A carriage wall rests on a cross pin, and the pin rests in two of these pieces, one on each outer face of a bogie's frame. The bogie rocks ±2° about it. Twelve a year.

Requirements, measured from the pin's centre:
- Pin: 200 mm nominal. Its head, 290 mm across, lies against one ear and is held by two M20 screws 250 mm apart on a level line.
- Frame: a flat steel side plate, 150 mm thick, whose upper edge is 210 mm below the pin.
- The wheel axles sit 850 mm below and 490 mm to each side; their heads are 290 mm across and must stay free.
- Load: about 2.1 MN down on the pin with the rated ingot to one side and full braking, so 1.05 MN on each piece.
- Scale, heat and water; no regular care.

The piece has to carry 1.05 MN from a pin down into a plate that starts 210 mm lower. I flame-cut it from 80 mm S355. The pin then presses with 1.05 MN / (200 × 80) = 66 MPa, which plain plate bears without a bush, since the pin does not turn in it.

Round the bore the ear has a radius of 190 mm. That leaves 90 mm of steel beside the hole and room for the two screw threads at 125 mm. Below, it widens to 780 mm and reaches 600 mm under the pin. It thus overlaps the frame by 390 mm and offers a long weld. The lower corners are rounded to 100 mm, so the weld runs round without a sharp end, and they stay about 158 mm clear of the axle heads.

The 200 mm bore is finished after welding, in line with the opposite ear; otherwise weld shrinkage would jam the pin.

The part in FreeCAD (millimetres):

```python
"""Bogie ear."""

import math
import FreeCAD as App
import Part
from FreeCAD import Vector

AXLE_D = 200
EAR_T = 80
LUG_R = 190
EYE_PIN_D = 140
PIN_HEAD = {EYE_PIN_D: (240, 100), AXLE_D: (290, 125)}  # diameter, radius of its two screws


def belt(*corners):
    """The face that a belt wraps, counter-clockwise, round corners (x, y) or discs (x, y, radius); a negative radius is a hollow."""
    discs = [(Vector(c[0], c[1], 0), c[2] if len(c) > 2 else 0) for c in corners]
    following = discs[1:] + discs[:1]
    runs, edges = [], []
    for (a, ra), (b, rb) in zip(discs, following):
        way = b - a
        angle = math.atan2(way.y, way.x) - math.asin((rb - ra) / way.Length)
        out = Vector(math.sin(angle), -math.cos(angle), 0)
        runs.append((a + out * ra, b + out * rb, out))
    for (a, b, out), (c, _, next_out), (centre, r) in zip(runs, runs[1:] + runs[:1], following):
        edges.append(Part.LineSegment(a, b).toShape())
        if (c - b).Length > 1e-6:
            middle = centre + (out + next_out).normalize() * r
            edges.append(Part.Arc(b, middle, c).toShape())
    return Part.Face(Part.Wire(edges))


def mirrored(*corners):
    """The corners of the right half, going up, and then those of the left half."""
    return [*corners, *((-c[0], *c[1:]) for c in reversed(corners) if c[0])]


def pin_seat(plate, at, d):
    """The bore for a headed pin in a plate, and the threads for its two screws."""
    x, y = at
    screw_r = PIN_HEAD[d][1]
    holes = [
        Part.makeCylinder(r, 2 * EAR_T, Vector(x + dx, y, -EAR_T))
        for dx, r in ((0, d / 2), (-screw_r, 10), (screw_r, 10))
    ]
    return plate.cut(holes)


profile = belt(*mirrored((290, -500, 100), (290, -310, 100), (0, 0, LUG_R)))
ear = profile.translated(Vector(0, 0, -EAR_T / 2)).extrude(Vector(0, 0, EAR_T))

result = pin_seat(ear, (0, 0), AXLE_D)
Part.show(result)
```
